Small pneumatic tyres are too stiff to lever over a one-piece rim, so this robot's wheel splits at its middle plane. Two identical parts, back to back, make one rim.

Measured from the seam and the wheel's axis:

- Tyre 3.00-4: the bead sits on a 101.6 mm diameter, and its outer side begins to flare 17 mm from the seam. Pressure 2 bar; the tyre is widest at 94.7 mm radius.
- Hub pilot: 37.6 mm, standing 5.5 mm out of the hub's flange, through both webs.
- Four M8 bolts on a 70 mm circle.
- Inner tube's bent valve: an 8 mm neck crosses the bead seat at the seam, in a smooth hole of 9 to 11 mm. Its stem leaves sideways at 43.5 mm radius, midway between two bolts, leaning 20° toward the hub to make room for a pump chuck.
- Wet grass and gravel.
- 1,600 a year; no press dies.

A round dish at 1,600 a year, without dies, is a job for spinning over a chuck. I use S355 sheet, 1.9 mm thick. The pressure parts the halves with 0.2 × π × (94.7² − 50.8²) = 4.0 kN, 1 kN at each bolt. These bolts also hold the wheel on its hub, so let the tyre down before undoing their nuts, or the halves fly apart.

The flat web turns through a 6 mm inside radius into the bead seat, then flares at 17 mm into a flange 128 mm across that holds the bead sideways. All the bends are open curves, so the sheet can follow the roller. The centre hole is 38 mm, which leaves room for paint on the pilot.

The valve decides the holes. Its neck lies on the seam, so each part gets half of an 11 mm hole, drilled with two parts pinned back to back. A second 11 mm hole in the web lets the stem out. Edges are tumbled smooth before powder coating, since the neck rubs there.

The model, in OpenSCAD:

```openscad
// Rim half.

$fn = 192;

RIM_T = 1.9;  // 2 bar in the tyre part the halves with 4 kN
RIM_SEAT = 101.6;
RIM_FLANGE = 128;
RIM_CENTRE = 38;
RIM_CORNER_R = 6;
RIM_WALL = 17;
RIM_FLARE_R = 8;
RIM_FLARE = 75;
WHEEL_PCD = 70;
WHEEL_HOLE = 8.5;
VALVE_R = 43.5;
VALVE_HOLE = 11;

ARC_STEPS = 12;
eps = 0.01;

function polar(r, angle, centre = [0, 0]) = centre + r * [cos(angle), sin(angle)];

function arc(r, from, to, centre) =
    [for (k = [0:ARC_STEPS]) polar(r, from + (to - from) * k / ARC_STEPS, centre)];

function reversed(points) = [for (i = [len(points) - 1:-1:0]) points[i]];

FLARE_CENTRE = [RIM_SEAT / 2 - RIM_T + RIM_FLARE_R, RIM_WALL];

// The rim's section as [r, z], so deep under its visible face: web, corner, bead seat, flare, flange.
function rim_line(depth) =
    let (
        corner = [RIM_SEAT / 2 - RIM_T - RIM_CORNER_R, RIM_T + RIM_CORNER_R],
        flange = (RIM_FLANGE / 2 - polar(RIM_FLARE_R - RIM_T, 180 - RIM_FLARE, FLARE_CENTRE)[0]) / sin(RIM_FLARE),
        flared = arc(RIM_FLARE_R - depth, 180, 180 - RIM_FLARE, FLARE_CENTRE)
    )
    concat(
        [[RIM_CENTRE / 2, RIM_T - depth]],
        arc(RIM_CORNER_R + depth, -90, 0, corner),
        flared,
        [polar(flange, 90 - RIM_FLARE, flared[ARC_STEPS])]
    );

module four_on(circle) {
    for (k = [0:3])
        translate(polar(circle / 2, 45 + 90 * k))
            children();
}

module rim() {
    face = rim_line(0);
    back = rim_line(RIM_T);

    difference() {
        rotate_extrude()
            polygon(concat(back, reversed(face)));

        translate([0, 0, -eps])
            linear_extrude(RIM_WALL + eps) {
                four_on(WHEEL_PCD)
                    circle(d = WHEEL_HOLE);
                translate([0, -VALVE_R])
                    circle(d = VALVE_HOLE);
            }

        // each half has half of the hole for the valve's neck
        translate([0, -VALVE_R, 0])
            rotate([90, 0, 0])
                cylinder(h = RIM_SEAT / 2 - VALVE_R, d = VALVE_HOLE);
    }
}

rim();
```
